Inside a robot's hollow forearm drive, four motor leads are coiled round a central tube, and this part keeps them off the drive shaft, whose 44 mm bore spins round them at up to 1,440 rpm. It is held at the rear in a plastic collar with a 41.91 mm seat, 7 mm deep from the collar's face, and its front end runs in a plastic bush with a 42.3 mm seat, also 7 mm deep, whose face lies 219 mm ahead of the collar's; the bush turns ±150°. The coil reaches a radius of 19.9 mm when it opens. Yearly need: 300.

Between the coil at 19.9 mm and the spinning bore at 22 mm there are only 2.1 mm of radius, for a wall and its running gap. A metal tube with a 1 mm wall fits: 42 mm outside and 40 mm inside. That leaves 1 mm to the shaft and just clears the coil. A plastic tube this thin would bend more easily toward the shaft over such a length.

Stainless tube, 304, needs no coating that the leads could rub off. It is sawn to length and both ends are deburred, since the leads pass over them.

The outside presses into the collar with 0.09 mm of interference and has 0.3 mm of play in the turning bush. Ordinary tube can be 0.2 mm over or under, and at 41.8 mm it would sit loose in the collar. So the tube is ordered, or picked out with a micrometer, at 41.95 to 42.10 mm outside, which gives 0.04 to 0.19 mm of interference and 0.20 to 0.35 mm of play. The seats' shoulders are 219 + 7 + 7 = 233 mm apart. The tube is 232 mm long, so it can't jam between them.

The model, in build123d:

```python
"""Cable sleeve."""

from build123d import *

Z = Vector(0, 0, 1)
J4_BACK = -22
J4_OUTPUT_X = -238
SLEEVE_BORE = 40
SLEEVE_D = 42
SHEET_T = 3
SLEEVE_SEAT = 7
GUIDE_SEAT = 14


def disc(d, x=0, y=0):
    return Face(Wire.make_circle(d / 2, Plane((x, y, 0))))


SLEEVE_L, GUIDE_L = (J4_BACK + SHEET_T - J4_OUTPUT_X + 2 * seat - 1 for seat in (SLEEVE_SEAT, GUIDE_SEAT))  # 1 short of the bush's shoulders

with BuildPart() as part:
    extrude(disc(SLEEVE_D) - disc(SLEEVE_BORE), SLEEVE_L, dir=Z)

result = part.part
```
